A 33 kg tracked robot climbs stairs on four swinging arms, carrying up to 7 kg. Each arm has a small endless track round two wheels; this is that track.

- Root wheel: rim radius 71 mm, with 48 cross grooves 2.7 mm deep, cut at 3.3 mm radius. It drives.
- Tip wheel: smooth rim, radius 27 mm.
- Wheel centres: 194 mm apart, adjustable from 188 to 196.
- Both wheels have flanges 26 mm apart.
- The root axle runs 85 mm above the ground. There the track must touch the ground together with the main track beside it.
- Peak drive torque 20 N m at the root wheel; tension 100 N in each strand.
- It must pull on stair edges, in mud and in rain, and keep its length.
- 400 a year.

Rubber alone would stretch until its teeth climbed out of the grooves: the peak torque pulls with 20 / 0.0726 = 275 N on top of the tension. So I mould natural rubber round an endless aramid band, 23 mm wide and 0.6 thick. The pitch holds at the band: 76 teeth of 9.5 mm, 722 mm in all, which suits 194 mm centres.

The track is 25 mm wide, with 0.5 mm of play at each flange. The teeth are 2.4 mm high, so they don't bottom in the grooves. A 4 mm belt and 10 mm cleats bring the crests to 71 + 14 = 85 mm, level with the ground. Twelve cleats stand about 61 mm apart, each tapering from 14.8 mm at the belt's face to 7 so that it leaves the mould.

In the compression mould the band is stretched over thin noses on the core, one in each tooth gap, and stands on small ledges. These leave fine grooves, and keep 1 mm of rubber over the band's edges.

CAD program (FreeCAD, mm):

```python
"""Flipper track."""

import math
import FreeCAD as App
import Part
from FreeCAD import Vector

AXLE_Y = 220
WHEEL_TEETH = 48
WHEEL_R = 71
BELT_T, BELT_TOOTH, CLEAT = 4, 2.4, (16, 7, 10)  # cleat: foot, crest, height
TRACK_PITCH, CORD_T, CORD_COVER = 9.5, 0.6, 1  # the pitch holds on the aramid band inside a track: 141 teeth in a main track, 76 in a flipper's
CORD = WHEEL_TEETH * TRACK_PITCH / (2 * math.pi) - WHEEL_R  # from a track's inner face
WINDING_NOSE, LEDGE_EVERY = 1, 6
WHEEL_PHASE = AXLE_Y % TRACK_PITCH / TRACK_PITCH * 360 / WHEEL_TEETH  # so far each wheel stands turned to meet the teeth
FLIPPER_WHEEL = (165.5, 191.5)
BELT_PLAY = 0.5
FLIPPER = 194
TIP_R = 27
DROOP = 12.4  # the flippers' lower runs lie flat on the floor
FLIPPER_LOOP = [(0, 0, WHEEL_R), (FLIPPER, 0, TIP_R + BELT_TOOTH)]


def polar(r, angle, about=(0, 0)):
    return about[0] + r * math.cos(math.radians(angle)), about[1] + r * math.sin(math.radians(angle))


def tangent_angle(a, b):
    """Where a belt leaves circle a (x, y, r) for circle b, going anticlockwise."""
    return math.degrees(math.atan2(b[1] - a[1], b[0] - a[0]) - math.acos((a[2] - b[2]) / math.dist(a[:2], b[:2])))


def wraps(circles):
    """Each circle of a belt with the angles between which the belt lies on it."""
    leave = [tangent_angle(a, b) for a, b in zip(circles, circles[1:] + circles[:1])]
    return [(c, leave[k - 1], leave[k - 1] + (leave[k] - leave[k - 1]) % 360) for k, c in enumerate(circles)]


def belt_face(circles, grow=0):
    """The face inside a taut belt round these circles."""
    arcs = [[Vector(*polar(c[2] + grow, t, c), 0) for t in (a, (a + b) / 2, b)] for c, a, b in wraps(circles)]
    edges = []
    for arc, after in zip(arcs, arcs[1:] + arcs[:1]):
        edges.append(Part.Arc(*arc).toShape())
        edges.append(Part.LineSegment(arc[2], after[0]).toShape())
    return Part.Face(Part.Wire(edges))


def along_belt(circles, grow):
    """A belt's length, and a function that gives the point and outward angle at a distance along it."""
    legs = []
    for (c, a, b), (after, _, _) in zip(wraps(circles), wraps(circles)[1:] + wraps(circles)[:1]):
        r = c[2] + grow
        start = polar(r, b, c)
        legs.append((math.radians(b - a) * r, lambda s, c=c, a=a, r=r: (polar(r, a + math.degrees(s / r), c), a + math.degrees(s / r))))
        legs.append((math.dist(start, polar(after[2] + grow, b, after)), lambda s, start=start, b=b: (polar(s, b + 90, start), b)))
    total = sum(long for long, _ in legs)

    def place(s):
        s %= total
        for long, leg in legs:
            if s <= long + 1e-9:
                point, angle = leg(s)
                return App.Placement(Vector(*point, 0), App.Rotation(Vector(0, 0, 1), angle))
            s -= long

    return total, place


def prism(points, at, height):
    """An upright prism on a polygon that is drawn in the frame of a placement."""
    corners = [at.multVec(Vector(x, y, 0)) for x, y in points]
    return Part.Face(Part.makePolygon(corners + corners[:1])).extrude(Vector(0, 0, height))


def block(length, width, at, height):
    """An upright block centred on a placement."""
    x, y = length / 2, width / 2
    return prism([(-x, -y), (x, -y), (x, y), (-x, y)], at, height)


def make_cord_band(circles, ends):
    """An open weave, which the rubber strikes through."""
    up = Vector(0, 0, ends[1] - ends[0] - 2 * (BELT_PLAY + CORD_COVER))
    outer = belt_face(circles, CORD + CORD_T / 2).extrude(up)
    inner = belt_face(circles, CORD - CORD_T / 2).extrude(up)
    return outer.cut(inner).translated(Vector(0, 0, CORD_COVER))


circles = FLIPPER_LOOP
ends = FLIPPER_WHEEL
cleats = 12
phase = DROOP - WHEEL_PHASE

(total, cord), (around, outside), band = along_belt(circles, CORD), along_belt(circles, BELT_T), make_cord_band(circles, ends)
first, teeth = math.radians(phase + 180 / WHEEL_TEETH - wraps(circles)[0][1]) * (WHEEL_R + CORD), round(total / TRACK_PITCH)
foot, crest, high = CLEAT
width = ends[1] - ends[0] - 2 * BELT_PLAY
up = Vector(0, 0, width)
gaps = [cord(first + total * (k + 0.5) / teeth) for k in range(teeth)]
noses = belt_face(circles, CORD - CORD_T / 2).extrude(up).common(
    Part.makeCompound([block(2 * CORD + 1, WINDING_NOSE, gap, width) for gap in gaps])
)

track = belt_face(circles, BELT_T).extrude(up).cut(belt_face(circles).extrude(up))
tooth = [(1 - CORD, -3), (1 - CORD, 3), (-BELT_TOOTH - CORD, 0.9), (-BELT_TOOTH - CORD, -0.9)]
cleat = [(-1.5, -foot / 2), (high, -crest / 2), (high, crest / 2), (-1.5, foot / 2)]
track = track.multiFuse(
    [prism(tooth, cord(first + total * k / teeth), width) for k in range(teeth)]
    + [prism(cleat, outside(around * (k + 0.6) / cleats), width) for k in range(cleats)]
).removeSplitter()
track = track.cut(noses)
ledges = [block(2 * CORD_T, WINDING_NOSE, gap, CORD_COVER) for gap in gaps[::LEDGE_EVERY]]
track = track.cut(Part.makeCompound(ledges))
track = track.cut(band)

result = track.removeSplitter()
Part.show(result)
```
